Two of these work in each strapping tool: one drives a ratchet wheel, the other holds it. Positions are in mm from the pawl's pivot axis, in the plane of the wheel.

- Pivot: fixed steel pin, 5.95 mm.
- Wheel: axis at (28.7, 24.1), 18 teeth, tip radius 20, root radius 17, 7.6 thick. The loaded tooth faces lean 12° from the radius, and the pawl meets them 35° round from the line to its pivot.
- Compression spring, 4 mm outside and 8.5 mm long when fitted, pushing toward +x along the line y = 9. Its other end sits 1.5 mm deep in a wall at x −5.5.
- Side room: 8.1 mm.
- Tooth force up to 2.4 kN; the pawl must stay in by itself under load.
- Swings 11° to clear the teeth; dust, little oil.
- 8,000 a year.

The pawl works as a short strut between tooth and pin. With the wheel placed as given, the tooth's push passes about 7 mm to the wheel's side of the pivot, so load turns the pawl in and the spring only has to start it.

The nose follows the tooth face and is rounded to 0.6 mm, so it stays clear of the root. The eye has a 6.1 mm hole with a wall of 1.45 mm. That is enough, because the load presses the nose side of the hole onto the pin: 2,400 / (5.95 x 7.6) = 53 MPa.

A short arm rises behind the nose to meet the spring's line, with a pocket 4.5 mm wide and 4 mm deep that keeps the spring in place.

It is laser cut from 42CrMo4 plate, drilled, hardened to 52 HRC against the clicking, and ground to 7.6 mm for 0.5 mm of side play. The outline is the same for both places.

CAD program (FreeCAD, mm):

```python
"""Pawl. The pivot axis is y, through the origin; the brief's y is z here."""

import math
import FreeCAD as App
import Part
from FreeCAD import Vector


def polar(r, angle, centre=(0, 0)):
    return centre[0] + r * math.cos(math.radians(angle)), centre[1] + r * math.sin(math.radians(angle))


PAWL_CIRCLE = 37.5
HOLD_ANGLE = 220
GROUND_T = 7.6
WHEEL_R = 20
ROOT_R = 17
TOOTH_LEAN = 1.8
PAWL_LEAD = 35
EYE_R = 4.5
EYE_D = 6.1
PAWL_BACK = -2.5
PAWL_ARM = 9
PAWL_POCKET = 4
PAWL_SEAT = 4.5
POINT = 0.3


def belt(*circles):
    """An outline that runs counter-clockwise round circles (x, z, radius); a negative radius is a hollow."""
    outs = []
    for (*a, ra), (*b, rb) in zip(circles, circles[1:] + circles[:1]):
        outs.append(math.degrees(math.atan2(b[1] - a[1], b[0] - a[0]) - math.acos((ra - rb) / math.dist(a, b))))
    arcs = []
    for (*centre, r), before, after in zip(circles, outs[-1:] + outs[:-1], outs):
        turn = (after - before) % 360 if r > 0 else -((before - after) % 360)
        points = [polar(r, before + turn * t, centre) for t in (0, 0.5, 1)]
        arcs.append([Vector(x, 0, z) for x, z in points])
    edges = []
    for arc, following in zip(arcs, arcs[1:] + arcs[:1]):
        edges.append(Part.Arc(*arc).toShape())
        edges.append(Part.LineSegment(arc[2], following[0]).toShape())
    return Part.Wire(edges)


def drilled(d, depth, at):
    """The room that a twist drill leaves, drilled along +x."""
    along = Vector(1, 0, 0)
    bore = Part.makeCylinder(d / 2, depth + 1, at - along, along)
    tip = Part.makeCone(d / 2, 0, POINT * d, at + along * depth, along)
    return bore.fuse(tip).removeSplitter()


def pawl_outline():
    centre, face = polar(-PAWL_CIRCLE, HOLD_ANGLE), HOLD_ANGLE - PAWL_LEAD
    nose = [(*polar(0.6, face + 78, polar(r, face - lean, centre)), 0.6) for r, lean in ((ROOT_R + 0.7, TOOTH_LEAN / 4), (WHEEL_R, TOOTH_LEAN))]
    return belt((0, 0, EYE_R), (EYE_R + 10, 2, -10), *nose, (PAWL_BACK + 1.5, PAWL_ARM + 3.5, 1.5), (PAWL_BACK - 1, 4.3, -1))


pawl = Part.Face(pawl_outline()).extrude(Vector(0, -GROUND_T, 0)).translated(Vector(0, GROUND_T / 2, 0))
pawl = pawl.cut(Part.makeCylinder(EYE_D / 2, GROUND_T + 2, Vector(0, -GROUND_T / 2 - 1, 0), Vector(0, 1, 0)))
pawl = pawl.cut(drilled(PAWL_SEAT, PAWL_POCKET, Vector(PAWL_BACK, 0, PAWL_ARM)))

result = pawl
Part.show(result)
```
